Two people lift a filled chiller of about 30 kg, each with one hand at a side panel. Each needs a recessed grip that carries 150 N upwards.

The grip goes into a window 92 mm long and 31 mm high in an upright panel of 1 mm steel, powder-coated on both faces at about 0.06 mm each. Behind the panel, 28 mm is free, measured from its outer face. In front, it may stand out no more than 4 mm. The panel's rear can't be reached once the cabinet is closed, and the grip has to go in from outside without tools.

The unit lives indoors, and hands may be wet with glycol. We need 4,000 grips a year.

At 4,000 a year an ABS moulding pays, and it can carry its own snaps. The body has 0.2 mm of play all round in the window and goes 24 mm deep. Its floor slopes from the lower edge up to the back, so the fingers are led up against the full-depth upper wall, which takes the lift.

A 97 × 36 mm rim, 2 mm high, covers the window's edge. Behind it, barbs 40 mm long sit in the middle of the two long walls, where these flex most. They catch the sheet by 0.6 to 0.7 mm and start 1.3 mm behind the rim, which leaves room for the coated panel. Two slides in the mould form them.

Walls are about 1.9 mm, thinning to 1.2 mm at the back of the slope. With the fingers 11.5 mm in, the upper wall as a bare shelf sees 150 × 11.5 / 55 = 31 MPa. The closed ends help, but this needs a load test.

The model, in build123d:

```python
"""Pocket handle."""

from build123d import *

HANDLE_L = 97
HANDLE_H = 36
HANDLE_RIM = 2
HANDLE_HOLE, HANDLE_PLAY, HANDLE_DEPTH, HANDLE_BARB = (92, 31), 0.2, 24, (40, 6, 3)  # barbs: length, upper and lower depth
DRAFT = 1
CUT = Mode.SUBTRACT


def floor(z):
    return Plane.XY.offset(z)


def pad(plane, at, size, depth, mode=Mode.ADD, radius=0, taper=0):
    """A rectangular pad or window from a plane."""
    with BuildPart(mode=Mode.PRIVATE) as block:
        with BuildSketch():
            RectangleRounded(*size, radius) if radius else Rectangle(*size)
        extrude(amount=depth)
        if taper:
            draft(block.faces().filter_by(Axis.Z, reverse=True), Plane.XY, taper if depth > 0 else -taper)
    add(plane.location * Pos(at) * block.part, mode=mode)


def handle_outside():
    """The handle before its pocket; z points out of the panel and y up."""
    a, b = (v / 2 - HANDLE_PLAY for v in HANDLE_HOLE)
    length, upper, lower = HANDLE_BARB
    with BuildPart() as handle:
        pad(Plane.XY, (0, 0), (2 * a, 2 * b), -HANDLE_DEPTH, taper=DRAFT)
        with BuildSketch(Plane.YZ):
            Polygon((-b, -lower), (-b, -HANDLE_DEPTH), (b - 8, -HANDLE_DEPTH), align=None)
        extrude(amount=a, both=True, mode=CUT)
        pad(Plane.XY, (0, 0), (HANDLE_L, HANDLE_H), HANDLE_RIM, radius=1.5, taper=10)
        with BuildSketch(Plane.YZ):  # barbs in the middle of the long walls, which give
            Polygon((b - 1, -1.3), (b - 1, -upper), (b - 0.2, -upper), (b + 0.9, -1.9), (b + 0.9, -1.3), align=None)
            Polygon((1 - b, -1.3), (-b - 0.8, -1.3), (-b - 0.8, -1.6), (0.2 - b, -lower), (1 - b, -lower), align=None)
        extrude(amount=length / 2, both=True)
    return handle.part


outside, (length, height) = handle_outside(), (v - 4.2 for v in HANDLE_HOLE)
with BuildPart() as pocket:
    pad(floor(HANDLE_RIM), (0, 0), (length, height), -HANDLE_DEPTH, taper=DRAFT)
    with BuildSketch(Plane.YZ):
        Polygon((-height / 2, -2), (-height / 2, -HANDLE_DEPTH), (height / 2 - 4.5, -HANDLE_DEPTH), align=None)
    extrude(amount=length, both=True, mode=CUT)
with BuildPart() as handle:
    add(outside)
    add(pocket.part, mode=CUT)

result = handle.part
```
